A painting robot's shoulder housing has a sloping opening over two motors. It needs a removable lid; 400 a year.

Datum: the seat plane, z outward, mm.
- The seat's edge is a string drawn tight round four circles (x, y, radius): (135, -93, 110), (40, 35, 183), (-15, 35, 183), (-45, -68, 135). The seat is 20 wide. A gasket fills its inner 4 and stands 0.3 proud; the rest can be tapped.
- Motor 1: the end of its Ø80 cap is centred at (78, 76, 28). Its axis leans 40° from z toward +y.
- Motor 2: the same cap ends at (-78, -113, 43). Its axis rises 40° from the seat toward -y.
- Both bodies are 130 across flats and end 40 behind the cap's end. Motors and plugs stay below z = 75.
- Keep 8 clear of motor 2, even as cast.
- Inside pressure is up to 0.4 bar; outside are solvent and overspray.

The lid must clear two slanting motors and hold 0.4 bar over about 0.13 m², which is some 5.2 kN.

A smooth double-curved shell suits sand casting in A356: 400 a year pay for a pattern but not for a die. The dome rises 103 mm in five blended outlines. Its wall is about 5 mm at the crown, and 6 to 7 mm down the sides to the flange, which feeds the metal to it.

The 10 mm flange follows the seat's edge. Its underside is cast with 3 mm of stock and faced flat, so it seats on metal and squeezes the gasket by a fixed amount.

Eighteen M6 screws stand 9 mm in from the edge, outside the gasket and about 76 mm apart. Each carries some 290 N from the pressure. Spot faces leave 5 mm under the heads and give them a machined seat on the flange's cast top.

CAD program (CadQuery, mm):

```python
"""Shoulder dome."""

import math
import cadquery as cq

CLEAR = {3: 3.4, 4: 4.5, 5: 5.5, 6: 6.6, 8: 9, 10: 11, 12: 13.5, 16: 17.5, 20: 22}  # ISO 273
STOCK = 3
DOME_FLANGE = 10
DOME_WALL = 5
DOME_SCREWS = 18
DOME_RIM = [(135, -93, 110), (40, 35, 183), (-15, 35, 183), (-45, -68, 135)]
DOME = [(0, [(135, -93, 92), (40, 35, 165), (-15, 35, 165), (-45, -68, 117)]),
        (40, [(130, -88, 84), (45, 25, 152), (-15, 25, 152), (-47, -66, 112)]),
        (75, [(122, -80, 72), (52, 15, 122), (-10, 15, 122), (-44, -64, 94)]),
        (96, [(115, -72, 52), (58, 8, 86), (-2, 8, 86), (-22, -64, 60)]),
        (103, [(105, -62, 25), (62, 0, 48), (10, 0, 48), (-5, -58, 29)])]


def polar(r, degrees):
    return r * math.cos(math.radians(degrees)), r * math.sin(math.radians(degrees))


def outline(circles, z=0, inset=0):
    """A string drawn tight round circles, which are listed anticlockwise."""
    circles = [(x, y, r - inset) for x, y, r in circles]
    pairs = list(zip(circles, circles[1:] + circles[:1]))
    normals = [math.degrees(math.atan2(b[1] - a[1], b[0] - a[0]) - math.acos((a[2] - b[2]) / math.dist(a[:2], b[:2]))) for a, b in pairs]

    def rim_point(circle, degrees):
        dx, dy = polar(circle[2], degrees)
        return circle[0] + dx, circle[1] + dy

    line = cq.Workplane("XY", origin=(0, 0, z)).moveTo(*rim_point(circles[0], normals[-1]))
    for k, (a, b) in enumerate(pairs):
        turn = (normals[k] - normals[k - 1]) % 360
        line = (line.threePointArc(rim_point(a, normals[k - 1] + turn / 2), rim_point(a, normals[k - 1] + turn))
                .lineTo(*rim_point(b, normals[k])))
    return line.close()


def lofted(sections, ruled=False):
    return cq.Workplane(obj=cq.Solid.makeLoft([section.val() for section in sections], ruled))


def rim_screws(circles, inset, count):
    line = cq.Face.makeFromWires(outline(circles, inset=inset).val()).outerWire()
    return [line.positionAt((k + 0.5) / count).toTuple()[:2] for k in range(count)]


DOME_HOLES = rim_screws(DOME_RIM, 9, DOME_SCREWS)


def dome_skin():
    lean = (DOME_FLANGE + STOCK) * math.tan(math.radians(3))
    flange = lofted([outline(DOME_RIM, -STOCK), outline(DOME_RIM, DOME_FLANGE, lean)], True)
    return flange.union(lofted([outline(circles, z) for z, circles in DOME]))


def dome_room():
    """As cast, it clears motor 2 by 8."""
    walls = ((STOCK + 1, DOME_WALL + 1), (3, DOME_WALL + 1), (4.5, 4.5), (DOME_WALL, 2), (DOME_WALL, 1))  # down and in; thickest at the flange, which feeds it
    return lofted([outline(circles, z - drop, inset) for (drop, inset), (z, circles) in zip(walls, DOME)])


gasket_face = outline([(x, y, r + 4) for x, y, r in DOME_RIM], -STOCK - 1).extrude(STOCK + 1)
screws = cq.Workplane("XY").pushPoints(DOME_HOLES).circle(CLEAR[6] / 2).extrude(DOME_FLANGE - 5)
screw_seats = cq.Workplane("XY", origin=(0, 0, DOME_FLANGE - 5)).pushPoints(DOME_HOLES).circle(11 / 2).extrude(8)

result = (
    dome_skin()
    .cut(dome_room())
    .cut(gasket_face)
    .cut(screw_seats)
    .cut(screws)
)
```
